At each end of a linear actuator something soft must stop the carriage if the limit signal fails: about 55 kg at up to 467 mm/s, still geared to its turning motor, which pushes on with up to 1225 N, and met by a flat plastic face that reaches from 12 mm below to 18 mm above the fixing line. It is held in a T-shaped groove across the end box's 78 mm width, 3.5 mm wide at the mouth, 6 mm inside, with 2 mm lips and 5 mm total depth, which plates close at both ends after fitting. From the groove's centre there is 8 mm up to the top of the box and 7.9 mm down to another slot that must stay open, the projection may be 25 mm at most, and we need 800 a year.

The moving mass brings 0.5 x 55 x 0.467² = 6 J, and the motor's rotor adds to it. So does the motor's push, with up to 1225 N x 0.001 m = 1.2 J for each millimetre that the rubber gives; the rubber's stroke and peak force under all three are still to be tested. Because the groove has one section across the whole box, so can the buffer: natural rubber is extruded and cut to length, with no mould for each piece.

The foot is 0.2 mm narrower than the groove at neck and head, and slides in from the end. It has no play behind the lips, and extruded rubber varies by about 0.3 mm at these sizes, so some pieces will be tight: soapy water helps them in. The closing plates then hold it, without screws or glue, and a length of 77.8 mm keeps them from squeezing it.

The block stands out 20 mm. It reaches 7 mm down, which leaves the lower slot open, and 5 mm up at the root. The top slopes to 3 mm near the front, so the rubber is thickest where it bends against the box.

CAD program (FreeCAD, mm):

```python
"""Buffer."""

import FreeCAD as App
import Part
from FreeCAD import Vector

BODY_W = 78
BUFFER_L = 20
KEY_NECK, KEY_HEAD, KEY_LIP, KEY_DEPTH = 3.5, 6, 2, 5  # the buffer's groove


def outline(points, y=0):
    corners = [Vector(x, y, z) for x, z in points]
    return Part.Face(Part.makePolygon(corners + corners[:1]))


def buffer_section():
    neck, head = KEY_NECK / 2 - 0.1, KEY_HEAD / 2 - 0.1
    foot = [(0, neck), (-KEY_LIP, neck), (-KEY_LIP, head), (0.2 - KEY_DEPTH, head)]
    return [(0, -7), (BUFFER_L, -7), (BUFFER_L, 2), (BUFFER_L - 1, 3), (0, 5), *foot, *[(x, -z) for x, z in foot[::-1]]]


half_w = BODY_W / 2 - 0.1
buffer = outline(buffer_section(), -half_w).extrude(Vector(0, 2 * half_w, 0))

result = buffer
Part.show(result)
```
